This part carries a gearbox's output shaft and bolts the whole box to a machine. Datum z = 0 is the front face of the steel ring behind it, Ø89.5 with a Ø71 recess 7.5 mm deep.

The ring has eight Ø5.5 holes on Ø80, 25° either side of each main axis. M5 threads, 12 mm deep, start at z = −30. A Ø62 carrier turns behind z = −1.5.

The shaft brings two 25 × 52 × 15 bearings, at z = 0 to 15 and 17 to 32. The machine's face lies at z = 32, with a Ø80 bore for a 3 mm spigot and four M6 threads on Ø100 at 45°. Keep within 100 mm square.

Radial loads are 1.24 kN on the front bearing and 0.79 kN on the rear; axial load is 430 N either way; torque to the machine is 96 N·m. Casing up to 90 °C, hosed down. Make 1,200 a year.

Most of this part is round, so it is turned from aluminium 6061-T6 bar, milled to a 90 mm square flange, drilled and black anodised.

A 2 mm rib, open to Ø46, stands between the bearing seats. Each outer ring bears on it from its own side, so it takes 430 N in both directions. Warmed by 70 °C, the seat grows about 0.040 mm more than a steel ring and the 0.01 mm press fit is lost. An O-ring groove in the front seat keeps that gap tight.

The screw heads sit at z = 24.5. An M5 × 65 then has 10.5 mm of thread, and its head ends 2.5 mm below the machine's face. The Ø9 pockets cut eight notches in the edge of the spigot; the lengths between them still centre it.

The flange is 10 mm thick, and Ø14 flutes behind it give room for the M6 bolt heads. The rear pilot, Ø71 × 7, has its own O-ring.

The model, in CadQuery:

```python
"""Output housing."""

import cadquery as cq
from math import cos, dist, radians, sin

FRAME, CORNER_D, BODY_D = 90, 119, 89.5
HOUSING_L = 32
BREAK = 0.3
EDGE = 0.5
LEAD = 1
K6 = -0.01
G6 = 0.01
B6205 = (25, 52, 15)
RING_PILOT = 71
PILOT_L = 7
PILOT_BORE = 63
GLAND_AT = 1.5
GLAND_W = 2
GLAND_DEEP = 1.15
SCREW_PCD, SCREW_ANGLE = 80, 25
M5_CLEAR = 5.5
M5_HEAD = 9
FLANGE_T, SPIGOT_D, SPIGOT_H, MOUNT_PCD, MOUNT_D, FLUTE_D = 10, 80, 3, 100, 6.5, 14
HEAD_SEAT = HOUSING_L - 7.5


def polar(r, angle):
    return r * cos(angle), r * sin(angle)


def four(pcd, *starts):
    """Places on a bolt circle, every 90 degrees from each start."""
    return [polar(pcd / 2, radians(start + 90 * k)) for k in range(4) for start in starts]


HOUSING_SCREWS = four(SCREW_PCD, -SCREW_ANGLE, SCREW_ANGLE)
MOUNT_HOLES = four(MOUNT_PCD, 45)


def contour(*corners):
    """Half section of a turned piece, up the outside and down the inside: (diameter, z[, chamfer])."""
    points = []
    for k, (d, z, *size) in enumerate(corners):
        if not size:
            points.append((d, z))
            continue
        for d2, z2, *_ in (corners[k - 1], corners[(k + 1) % len(corners)]):
            share = size[0] / dist((d / 2, z), (d2 / 2, z2))
            points.append((d + (d2 - d) * share, z + (z2 - z) * share))
    return points


def half_section(points):
    return cq.Workplane("XZ").polyline([(d / 2, z) for d, z in points]).close()


def pilot(d, face, way, length=PILOT_L):
    """Corners of a pilot with its O-ring groove."""
    near, far, floor = face + way * GLAND_AT, face + way * (GLAND_AT + GLAND_W), d - 2 * GLAND_DEEP
    return [(d, face), (d, near), (floor, near), (floor, far), (d, far), (d, face + way * length, EDGE)][::way]


SPIGOT_TOP = HOUSING_L + SPIGOT_H
FRONT_BEARING, OUTPUT_BORE = HOUSING_L - B6205[2], B6205[1] + K6
RIB_D = 46  # both outer rings bear on this rib
BORE_GLAND_D, BORE_GLAND_AT = B6205[1] + 2 * GLAND_DEEP, HOUSING_L - 6  # seals the seat when the housing is hot
OUTPUT_HOUSING = contour(
    *pilot(RING_PILOT, 0, -1), (BODY_D, 0, EDGE), (BODY_D, HOUSING_L - FLANGE_T), (CORNER_D, HOUSING_L - FLANGE_T),
    (CORNER_D, HOUSING_L), (SPIGOT_D - G6, HOUSING_L), (SPIGOT_D - G6, SPIGOT_TOP, BREAK),
    (OUTPUT_BORE, SPIGOT_TOP, LEAD), (OUTPUT_BORE, BORE_GLAND_AT + GLAND_W), (BORE_GLAND_D, BORE_GLAND_AT + GLAND_W),
    (BORE_GLAND_D, BORE_GLAND_AT), (OUTPUT_BORE, BORE_GLAND_AT),
    (OUTPUT_BORE, FRONT_BEARING), (RIB_D, FRONT_BEARING), (RIB_D, B6205[2]), (OUTPUT_BORE, B6205[2]),
    (OUTPUT_BORE, 0, EDGE), (PILOT_BORE, 0), (PILOT_BORE, -PILOT_L))

housing = (
    half_section(OUTPUT_HOUSING)
    .revolve(360, (0, 0, 0), (0, 1, 0))
    .intersect(cq.Workplane("XY").box(FRAME, FRAME, FRAME))
    .copyWorkplane(cq.Workplane("XY"))
    .pushPoints(MOUNT_HOLES)
    .circle(FLUTE_D / 2)
    .cutBlind(HOUSING_L - FLANGE_T)  # room for the bolt heads
    .copyWorkplane(cq.Workplane("XY", origin=(0, 0, SPIGOT_TOP)))
    .pushPoints(MOUNT_HOLES)
    .hole(MOUNT_D)
    .copyWorkplane(cq.Workplane("XY", origin=(0, 0, SPIGOT_TOP)))
    .pushPoints(HOUSING_SCREWS)
    .cboreHole(M5_CLEAR, M5_HEAD, SPIGOT_TOP - HEAD_SEAT)
)

result = housing
```
